Two crank gears in a walking robot must turn the same way, and this gear goes between them. Each has 28 teeth, module 0.3, 20° pressure angle, profile shift −0.3 and a face 2.0 mm wide. Their axes lie 6.0 mm to either side of yours, all in one line.

Your gear turns on a fixed stainless pin of 1.0 mm that spans two plates with inner faces 5.2 mm apart. The crank gears are centred between those plates. The cranks run at 600 rpm, and at motor stall up to 14 mN m passes from one to the next. It runs indoors with a drop of oil. We need 40 a year.

The centre distance sets the teeth: 2 × 6.0 / 0.3 − 28 = 12. Twelve teeth would be undercut at standard height, so I shift the profile by +0.3. That matches the mates' −0.3 and keeps the centres at 6.0 mm.

The tooth force at stall is 14 / 4.2 = 3.3 N. On a 2.0 mm face that is only about 20 MPa at the root, so free-cutting brass C360 is enough, and it runs well on a stainless pin. The piece is turned and then hobbed.

A 2.2 mm hub, 1.5 mm long on each side, brings the length to 5.0 mm. The hubs keep the teeth centred between the plates with 0.1 mm of play a side, and give the 1.03 mm reamed bore its full length to bear on. The two tooth forces add to 6.6 N there, or 1.3 MPa.

CAD program (build123d, mm):

```python
"""Idler."""

import functools
from math import acos, cos, pi, radians, sin, tan
from build123d import *

ON_BASE = (Align.CENTER, Align.CENTER, Align.MIN)
WIRE_D = 1.0  # the pin that the gear turns on
END_PLAY = 0.1
PRESS = 0.02
FINE_PLAY = 0.03
FINE_BORE = WIRE_D + FINE_PLAY
PRESS_BORE = WIRE_D - PRESS  # reamed
CHEEK_IN = 2.6
MODULE, SHIFT, BACKLASH, GEAR_W = 0.3, 0.3, 0.03, 2.0
IDLER_TEETH = 12
WHEEL_TEETH = 30
PINION_TEETH = 10
SEAT_D = 2.0
HUB_D = 2.2
HUB_END = CHEEK_IN - END_PLAY
WHEEL_W = 1.2
FIRST_HUB_L = 1.0
FIRST_HUB_D = 4.0
FIRST_SEAT_D = 1.5


def tip_d(teeth, shift, module=MODULE):
    return module * (teeth + 2 + 2 * shift)


@functools.cache
def teeth_outline(teeth, shift, module=MODULE):
    """Involute teeth of 20 degrees, one of them on +x."""
    pressure, pitch_r = radians(20), module * teeth / 2
    base_r, tip_r = pitch_r * cos(pressure), tip_d(teeth, shift, module) / 2
    root_r = tip_r - 2.25 * module
    involute = lambda a: tan(a) - a
    half_at_pitch = (module * (pi / 2 + 2 * shift * tan(pressure)) - BACKLASH) / (2 * pitch_r)
    half = lambda r: half_at_pitch + involute(pressure) - involute(acos(min(base_r / r, 1)))
    spot = lambda r, a: (r * cos(a), r * sin(a))
    low_r = max(base_r, root_r)
    radii = (low_r, (2 * low_r + tip_r) / 3, tip_r)
    with BuildLine() as tooth:
        for way in (-1, 1):
            ThreePointArc(*[spot(r, way * half(r)) for r in radii])
            if low_r > root_r:
                Line(spot(root_r, way * half(low_r)), spot(low_r, way * half(low_r)))
        Line(spot(tip_r, -half(tip_r)), spot(tip_r, half(tip_r)))
        Line(spot(root_r, half(low_r)), spot(root_r, 2 * pi / teeth - half(low_r)))
    return Face(Wire([edge.rotate(Axis.Z, 360 * k / teeth) for k in range(teeth) for edge in tooth.edges()]))


def gear(teeth, shift, width, bore, hub_d=0.0, below=0.0, above=0.0):
    """Teeth from z = 0 to width, with hubs below and above them."""
    outline = teeth_outline(teeth, shift)
    with BuildPart() as wheel:
        extrude(outline, amount=width, dir=(0, 0, 1))
        for z, length in ((-below, below), (width, above)):
            if length:
                with Locations((0, 0, z)):
                    Cylinder(hub_d / 2, length, align=ON_BASE)
        Hole(bore / 2)
    return wheel.part


HUB_L = HUB_END - GEAR_W / 2
GEARS = {  # teeth, shift, width, bore, hub, and its lengths below and above the teeth
    "idler": (IDLER_TEETH, SHIFT, GEAR_W, FINE_BORE, HUB_D, HUB_L, HUB_L),
    "transfer_gear": (WHEEL_TEETH, -SHIFT, GEAR_W, FINE_BORE, HUB_D, HUB_L, HUB_L),
    "second_wheel": (WHEEL_TEETH, -SHIFT, WHEEL_W, SEAT_D, 0, 0, 0),
    "first_wheel": (WHEEL_TEETH, -SHIFT, WHEEL_W, FIRST_SEAT_D, FIRST_HUB_D, FIRST_HUB_L, 0),
    "motor_pinion": (PINION_TEETH, SHIFT, WHEEL_W + 3 * END_PLAY, PRESS_BORE, 0, 0, 0),
}

result = gear(*GEARS['idler'])
```
